A small wooden truck needs a tail wall that keeps its sides at the right distance and hides the motor's room. Heights are from the table, widths from the centre plane.

- The sides stand 49 mm apart inside, are 3 mm thick, and each has an upright slot 3 wide and 12 high centred at 21 mm.
- Two level plates butt against its front face: the lower one's underside is at 6.25 mm, the upper one's top at 35.75 mm.
- The gearbox has a lug, 5 mm square with 0.8 mm corner radii, that sticks out through the wall's plane on the centre line, 21 mm up. It may sit 0.4 mm off and must not be touched.
- No load but handling, indoors.
- A child presses it in without glue or tools; the wall is put over the lug from behind, before the sides go on.
- 20,000 pieces a year.

The wall covers the edges of both level plates, from the lower one's underside to the upper one's top, so it is a rectangle of 49 × 29.5 mm, laser-cut from 3 mm plywood to fill the sides' slots.

The lug's rounded corners reach 3.2 mm from its centre. A round hole of 9 mm leaves 1.3 mm there, well over the 0.4 mm the lug may be off, so the gearbox never leans on this wall.

One tab on each side holds it. Both ends of a tab are short spring fingers, about 2 mm thick, made by slits 4.5 mm deep. Over the two crowns the tab is 0.15 mm longer than its slot, and a tapered lead-in at the tip helps it start. Fingers at both ends centre the tab in the slot.

The part in FreeCAD (millimetres):

```python
"""Rear plate, drawn lying flat: x across from the centre plane, y up from the table, z from its front face to the rear."""

import math

import FreeCAD as App
import Part
from FreeCAD import Vector

T = 3  # sheet thickness, and width of every slot; set to each batch of sheet as measured
MID_TAB = 12
TAB_PRESS = 0.15  # over its crowns a tab is this much longer than its slot, +-0.05 with the kerf set to each batch
TAB_LEAD, TAB_LEAD_L = 0.3, 1  # lead-in from tip to crown, 17 degrees
TAB_WAIST = 0.5  # from crown to root a finger falls back, clear of the slot's wall
FINGER = 2.3  # from the end of a tab to its relief slit
SLIT = 0.4
SLIT_DEPTH = 4.5
WHEEL_R = 21
AXLE_Z = WHEEL_R
GEARBOX_H = 22.5
PAD_T = 0.5
INNER_Y = 24.5  # half the room between the sides
LUG_HOLE = 9
DECK_Z = AXLE_Z + GEARBOX_H / 2 + PAD_T  # underside; it rests on the gearbox through a tape pad
FLOOR_GAP = 0.5  # under the gearbox
FLOOR_TOP_Z = AXLE_Z - GEARBOX_H / 2 - FLOOR_GAP
FLOOR_Z = FLOOR_TOP_Z - T


def crown_arc(crown, outward, fall, rise):
    """An arc that leaves the crown along y and falls back by fall over the height rise."""
    radius = (fall**2 + rise**2) / (2 * fall)
    half = math.asin(rise / radius) / 2
    middle = crown + Vector(-outward * radius * (1 - math.cos(half)), radius * math.sin(half), 0)
    end = crown + Vector(-outward * fall, rise, 0)
    return Part.Arc(crown, middle, end).toShape()


def finger_flank(crown_x, outward):
    """A finger's working edge, from its root on y = 0 over its crown to its tip; it bulges toward outward (+1 or -1)."""
    crown = Vector(crown_x, T - TAB_LEAD_L, 0)
    return [
        crown_arc(crown, outward, TAB_WAIST, TAB_LEAD_L - T),
        crown_arc(crown, outward, TAB_LEAD, TAB_LEAD_L),
    ]


def spring_tab(length):
    """A tab that stands toward +y on an edge, and the slits that let its fingers spring."""
    crown_x = length / 2 + TAB_PRESS / 2
    root_x = crown_x - TAB_WAIST
    tip_x = crown_x - TAB_LEAD
    root = Part.LineSegment(Vector(-root_x, 0, 0), Vector(root_x, 0, 0)).toShape()
    tip = Part.LineSegment(Vector(tip_x, T, 0), Vector(-tip_x, T, 0)).toShape()
    edges = [root, *finger_flank(crown_x, 1), tip, *reversed(finger_flank(-crown_x, -1))]
    tab = Part.Face(Part.Wire(edges)).extrude(Vector(0, 0, T))
    slits = [
        Part.makeBox(SLIT, SLIT_DEPTH, T, Vector(side * (length / 2 - FINGER) - SLIT / 2, T - SLIT_DEPTH, 0))
        for side in (-1, 1)
    ]
    return tab, slits


def add_tabs(plate, length, *places):
    """Spring tabs on the plate; a place is (x, y, the angle in which the tab points)."""
    tab, slits = spring_tab(length)
    for x, y, angle in places:
        matrix = App.Placement(Vector(x, y, 0), App.Rotation(Vector(0, 0, 1), angle - 90)).toMatrix()
        plate = plate.fuse(tab.transformed(matrix)).removeSplitter()
        for slit in slits:
            plate = plate.cut(slit.transformed(matrix))
    return plate


plate = Part.makeBox(2 * INNER_Y, DECK_Z + T - FLOOR_Z, T, Vector(-INNER_Y, FLOOR_Z, 0))
plate = add_tabs(plate, MID_TAB, (INNER_Y, AXLE_Z, 0), (-INNER_Y, AXLE_Z, 180))
plate = plate.cut(Part.makeCylinder(LUG_HOLE / 2, T, Vector(0, AXLE_Z, 0)))  # takes the gear motor's nose lug

result = plate.removeSplitter()
Part.show(result)
```
